- What it does: closes the undriven end of a robot vacuum's brush roller, carries its bearing pin and keeps hair from creeping to the bearing.
- Datum: the roller's axis and this part's outer face.
- Roller core: ABS tube, 18 mm outside, 12 mm bore. Its sawn end lies 2 mm in from the outer face.
- Pin: stainless steel, 3 × 16 mm, half of it outside. The half inside is grooved, the half outside plain. It runs in a bush 6 mm long that starts 0.5 mm beyond the outer face.
- The wall of the suction mouth stands 1 mm beyond the outer face. The chamber's radius is 20.3 mm; rubber blades of 19 mm radius end 4.9 mm in from the outer face.
- Load: a jam of 0.2 N·m at the blade tips pulls with 10.5 N, at worst all at this end. 1,200 rpm.
- Quantity: 60,000 a year.

Hair winds toward the ends of a roller, so the part starts with a rim 27 mm across and 2 mm thick, which stands 4.5 mm above the core all round. Its edge is bevelled by 10°.

Behind the rim a plug of 11.95 mm goes 7.5 mm into the tube and is glued. ABS on ABS bonds well, and the part moulds simply, parted at the rim. A solid plug would sink as it cools, so a ring-shaped pocket leaves an outer wall of 1.4 mm and a 6 mm post for the pin.

The pin is pressed 8 mm deep into a blind hole of 2.97 mm with a small lead-in. Its grooves bite into the post and keep it from turning there when the ABS relaxes. The 10.5 N acts in the middle of the bush, 7.5 mm from the middle of this seat: 10.5 / (3 × 8) + 6 × 79 / (3 × 8²) ≈ 3 MPa. ABS carries that easily.

CAD program (CadQuery, mm):

```python
"""Idle end."""

import math
import cadquery as cq

WALL = 2
DRAFT = 0.5
PIN_TIGHT = 0.03
LEAD = 0.3  # chamfer at the mouth of a bore
ROLLER_RIM_D = 27
CORE_BORE = 12
PLUG = 7.5


def turned(*points):
    """The (radius, z) profile revolved about the z axis."""
    return cq.Workplane("XZ").polyline(points).close().revolve(360, (0, 0), (0, 1))


def slope(height, draft=DRAFT):
    return height * math.tan(math.radians(draft))


def roller_end(plug):
    """The rim that keeps hair off the bearing, outer face on z = 0, and the plug that is glued into the core."""
    rim_r = ROLLER_RIM_D / 2
    plug_r = (CORE_BORE - 0.05) / 2
    return turned(
        (0, 0),
        (rim_r - slope(WALL, 10), 0),
        (rim_r, WALL),
        (plug_r, WALL),
        (plug_r - slope(plug), WALL + plug),
        (0, WALL + plug),
    )


outer_r = (CORE_BORE - 2.8) / 2
inner_r = 6 / 2
pocket = turned(
    (inner_r, WALL + PLUG),
    (outer_r, WALL + PLUG),
    (outer_r - slope(PLUG, 1), WALL),
    (inner_r + slope(PLUG, 1), WALL),
)

pin_r = (3 - PIN_TIGHT) / 2
mouth_r = 3 / 2 + LEAD
pin_bore = turned(
    (0, 0),
    (mouth_r, 0),
    (pin_r, mouth_r - pin_r),
    (pin_r, 8),
    (0, 8),
)

result = roller_end(PLUG).cut(pocket).cut(pin_bore)
```
